A band of green light runs round the front of a robot's base, so that people see it coming. This part brings the light from an LED strip inside to the outside.

- The base's wall is 3 mm thick. Seen from above, its outside follows |x/300|⁵ + |y/242|⁵ = 1 (mm, x forward), less 1.5° of draft.
- The slot in it is 20.3 mm high. It runs round the nose from x = 33 on one flank to x = 33 on the other.
- A disc of 63 mm diameter cuts the slot, sunk 6 mm into the wall's outside. The slot's ends therefore run out in arcs of 31.5 mm radius, centred at about x = 51.5.
- LED strip: 10 mm wide, 5 W, stuck to this part's inner face, 13 mm inside the wall's outside.
- The light should look even, and the joint must keep out wiping water.
- 150 a year.

The guide is a curved bar that fills the slot: 20 mm high, from the LED strip's face 13 mm inside to 1 mm proud of the wall. The 13 mm give the separate LEDs room to blend. Through a polished face each would still show as a point, so the outer face is sanded matt.

It is routed from cast acrylic sheet, which needs no mould for 150 a year. Sheet thickness varies more than the slot allows, so thicker sheet is faced to 20 mm. That leaves 0.15 mm above and below for adhesive, which also seals the joint.

The ends follow the disc's arcs with 0.4 mm less radius, so they enter the run-outs without binding. Adhesive must fill this gap too, or water gets in at the ends. Where the shallow ends meet the full depth, an inside corner forms on each flank, behind the wall. A router can't cut it sharp, so both have a 7 mm radius, out of sight.

The bar is open toward the back, and the wall's draft spreads its legs, so it slides into the slot from the front in one piece.

CAD program (build123d, mm):

```python
"""Light guide."""

import math
from bisect import bisect
from functools import cache
from itertools import accumulate
from build123d import *

DRAFT = 1.5  # of the covers, from their parting
FULL = 5
BASE = (300, 300, 242)  # plan of the base: behind the axle, ahead of it, to each side
STRIP_X = 33
STRIP_H = 20
GUIDE_DEEP, GUIDE_PROUD = 13, 1  # how far the guide reaches inside the wall's outside, and stands proud of it
GUIDE_CORNER = 7  # the guide's two inside corners behind the skirt, round for the router
STRIP_SAW, STRIP_SINK = 63, 6  # the disc that cuts its slot, and how far that sinks in


def plan_point(t, behind, ahead, half, n):
    """The point of a plan at the angle t from the nose. Each quarter leans in by the draft from both partings."""
    c, s = (math.copysign(abs(round(v, 12)) ** (2 / n), v) for v in (math.cos(t), math.sin(t)))
    length, lean = ahead if c > 0 else behind, math.tan(math.radians(DRAFT))
    return Vector((length - lean * half * abs(s)) * c, (half - lean * length * abs(c)) * s)


@cache
def plan_points(behind, ahead, half, n, steps=8):
    """Points at even steps round a plan, anticlockwise from the nose, each with its outward normal."""
    found = []
    for quarter in range(4):
        fine = [plan_point((quarter + (1 - math.cos(k * math.pi / 300)) / 2) * math.pi / 2, behind, ahead, half, n) for k in range(301)]
        run = [0, *accumulate((b - a).length for a, b in zip(fine, fine[1:]))]
        found.append((fine[0], Vector(1, 0).rotate(Axis.Z, 90 * quarter)))
        for k in range(1, steps):
            i = bisect(run, s := run[-1] * k / steps) - 1
            way = (fine[i + 1] - fine[i]).normalized()
            found.append((fine[i] + way * (s - run[i]), Vector(way.Y, -way.X)))
    return found


def half_face(points, side):
    """The half of a plan that lies toward side (0 ahead, 90 left, 180 behind, 270 right), closed along its parting."""
    first, step = (side // 90 - 1) * len(points) // 4, (points[1] - points[0]).length
    arc = [points[(first + k) % len(points)] for k in range(len(points) // 2 + 1)]
    ways = [Vector(1, 0).rotate(Axis.Z, side + turn) * (a - b).length for turn, a, b in ((DRAFT, arc[0], arc[1]), (180 - DRAFT, arc[-1], arc[-2]))]
    return Face(Wire([Edge.make_spline(arc, ways, parameters=list(range(len(arc))), scale=False), Edge.make_line(arc[-1], arc[0])]))


def base_face(side, inset=0):
    return half_face([p - n * inset for p, n in plan_points(*BASE, FULL)], side)


def strip_path():
    """The way of the disc that cuts the base light's slot, from the right flank round the nose."""
    line = base_face(0, STRIP_SINK - STRIP_SAW / 2).edges().sort_by(SortBy.LENGTH)[-1]
    run_out = math.sqrt(STRIP_SINK * (STRIP_SAW - STRIP_SINK))
    start = (STRIP_X + run_out) / line.length
    return line.trim(start, 1 - start)


def strip_slot(play=0):
    """The slot from above."""
    path = strip_path()
    with BuildSketch() as slot:
        add(base_face(0, -20))
        add(base_face(0, GUIDE_DEEP), mode=Mode.SUBTRACT)
        split(bisect_by=Plane.YZ.offset((path @ 0).X), keep=Keep.TOP)
        with Locations(path @ 0, path @ 1):
            Circle(STRIP_SAW / 2 - play)
    return slot.sketch


with BuildPart() as guide:
    with BuildSketch() as plan:
        add(strip_slot(0.4))
        add(base_face(0, -GUIDE_PROUD), mode=Mode.INTERSECT)
        ends = plan.vertices().group_by(Axis.X)[1].sort_by(Axis.Y)
        fillet([ends[0], ends[-1]], GUIDE_CORNER)
    extrude(amount=STRIP_H, dir=(0, 0, 1))

result = guide.part
```
